In front of a sewing machine's cross beam, the plywood table is cut out for a flap that drops so that the operator can reach the needle. The panel's edge behind the flap needs holding up, and the open flap needs something to stop its swing.

Datum: the cross beam's front face and the panel's underside.
1. The beam is steel tube, 40 mm high, its top against the panel.
2. An M5 countersunk screw comes down through the panel 270 mm ahead of the beam and reaches 5 mm below the panel.
3. The flap's pivot is 310 mm ahead and 4 mm down. Hanging straight, its inner face is 4 mm ahead of the pivot; it must swing no farther than 10° past upright.
4. A hand may press on the panel's edge with 500 N.

Two per machine, 300 a year, welded and painted with the frame.

The part is a cantilever from the cross beam, so I use tube of the beam's own height: 40 x 40 x 5 mm S235, sawn to 310 mm and welded on by one end. Top and bottom then line up with the beam.

Its length puts the free end exactly at the flap's pivot line. The open flap can swing past upright until it meets the end's lower edge, 36 mm below the pivot. With 4 mm to close, that is asin(4/36), or about 6°. Its own weight takes it most of the way, and the end stops any further push, so no separate stop is needed.

At 500 N on the tip the root carries 155,000 N mm, about 24 N/mm², and the tip drops 0.2 mm. One M5 thread in the top wall, 40 mm from the free end, takes the panel's screw; the 5 mm wall gives it a full diameter of grip.

The part in OpenSCAD (millimetres):

```openscad
// Short bearer.
//
// The cross beam's front face is at x = -280 and the free end at x = -590; z = 0 is the tube's middle, 20 below the panel's underside.

$fn = 96;

SEAM_X = -250;
FLAP_X = -590;
// tubes under the table
DECK = 40;
DECK_WIDE = 60;
DECK_WALL = 5;
DECK_R = 8;
FRONT_HOLES = [-795, -610, -550];
eps = 0.01;

module rect(w, h, r) {
    offset(r = r) square([w - 2 * r, h - 2 * r], center = true);
}

module box_tube(w, h, start, end, wall, r) {
    translate([start, 0, 0])
        rotate([90, 0, 90])
            linear_extrude(end - start)
                difference() {
                    rect(w, h, r);
                    rect(w - 2 * wall, h - 2 * wall, r - wall);
                }
}

module short_bearer() {
    difference() {
        box_tube(DECK, DECK, FLAP_X, SEAM_X - DECK_WIDE / 2, DECK_WALL, DECK_R);
        translate([FRONT_HOLES[2], 0, 0])
            cylinder(d = 5, h = DECK / 2 + eps);
    }
}

short_bearer();
```
